Two of these on each belt pulley, 500 a year, keep a 50 mm wide belt from wandering off teeth that are 52 mm long. Each slides onto a 60.02 mm shaft and fills the 3 mm between the end of the teeth and the next ring, which is a bearing's inner ring of 71 mm outside diameter or a 68 mm spacer. The back of the belt runs at a radius of 35.9 mm from the shaft's axis, and an idler of 88 mm diameter turns alongside with its axis 82.5 mm away; the only load is the light side push of the belt's edge, in dry air.

The rim must stand above the belt yet miss the idler, which comes within 82.5 - 44 = 38.5 mm of the axis. A 74 mm diameter puts it at 37 mm, 1.1 mm over the belt's back and 1.5 mm short of the idler.

On the belt's side the outer 2.5 mm is bevelled back by 0.6 mm, so a belt that drifts is led in and not cut. The bore is 60.1 mm, a slip fit, as the neighbouring rings trap the flange and it needs no screws. Its mouth on the belt's side has a 0.5 mm chamfer to clear the corner at the teeth.

It is turned from free-cutting steel tube and parted off. The parted side is ground flat, because a bearing or the spacer seats against it. Zinc plating keeps off rust.

CAD program (CadQuery, mm):

```python
"""Pulley flange. z = 0 faces the belt, which the bevel leads in."""

import cadquery as cq

LEAD_IN = 0.5
SHAFT_D = 60
FLANGE_D = 74
FLANGE_T = 3
FLANGE_BEVEL = (2.5, 0.6)
SLIP = 0.1


def turned(side):
    """A body of revolution about Z from its half section (r, z)."""
    return cq.Workplane("XZ").polyline(side).close().revolve(360, (0, 0), (0, 1))


bore, rim = (SHAFT_D + SLIP) / 2, FLANGE_D / 2
flange = turned([(bore + LEAD_IN, 0), (rim - FLANGE_BEVEL[0], 0), (rim, FLANGE_BEVEL[1]), (rim, FLANGE_T), (bore, FLANGE_T), (bore, LEAD_IN)])

result = flange
```
